Four of these keep the rectangular base frame of a motion platform from racking, one in each quarter; 160 are needed a year.

- Datum: the frame's centre. The long rail's inner face is 790 mm away, the side rail's 920 mm, at right angles to each other.
- The piece runs from the long rail near its middle to the side rail near its middle.
- Members 30 mm wide already lie on both centrelines. Keep clear of them.
- All neighbours are weldable steel, 40 mm high, lying on the floor. Two of the four also support a flat pad on top, so the tops must be level.
- Worst load: 12.5 kN sideways from one leg at its furthest tilt, taken by one diagonal alone.

Seen from above, this is a strut between two faces at right angles. I start its middle line 42 mm from the long rail's centre and run it at 40.5° to that rail. It then reaches the side rail 40 mm from its centre. The cut ends stay 3.9 and 5.4 mm clear of the members on the centrelines.

It is S235 tube, 40 × 30 × 2.5 mm, sawn and welded. The middle line is 878 / cos 40.5° = 1,155 mm long. The ends are mitred 49.5° and 40.5° from square, so both close flat on their rails' upright faces. Along the top and bottom the rails' edges are rounded to 4 mm, which leaves a groove up to 4 mm wide; the weld fills it and is ground flush, to keep the tops level.

The 12.5 kN is worst along the side rail. It then becomes 12.5 / sin 40.5° = 19.2 kN along the tube, or 61 MPa on 313 mm². Taken as pinned, it would buckle sideways at about 65 kN. There are no holes, so one piece, turned over, fits all four quarters.

CAD program (CadQuery, mm):

```python
"""Diagonal. Origin in the middle of the tube, not at the frame's centre; x runs along it from the long rail to the side rail, z is up."""

from math import cos, radians, tan
import cadquery as cq

BASE_W = 1900
TUBE_W, BASE_H, TUBE_R = 30, 40, 4
TUBE_WALL = 2.5
DIAGONAL_X, DIAGONAL_ANGLE = 42, 40.5  # where its middle leaves the long rail

BASE_INSIDE = BASE_W / 2 - TUBE_W


def bar(width, height, radius, length):
    """A solid bar along x with rounded long edges, reaching length both ways."""
    return cq.Workplane("YZ").rect(width, height).extrude(length, both=True).edges("|X").fillet(radius)


length = (BASE_INSIDE - DIAGONAL_X) / cos(radians(DIAGONAL_ANGLE))
start, end = DIAGONAL_ANGLE - 90, DIAGONAL_ANGLE
plan = [(x + tan(radians(m)) * y, y) for x, m, ys in ((-length / 2, start, (TUBE_W, -TUBE_W)), (length / 2, end, (-TUBE_W, TUBE_W))) for y in ys]

result = (
    bar(TUBE_W, BASE_H, TUBE_R, length)
    .cut(bar(TUBE_W - 2 * TUBE_WALL, BASE_H - 2 * TUBE_WALL, TUBE_R - TUBE_WALL, length))
    .intersect(cq.Workplane("XY").polyline(plan).close().extrude(BASE_H, both=True))
)
```
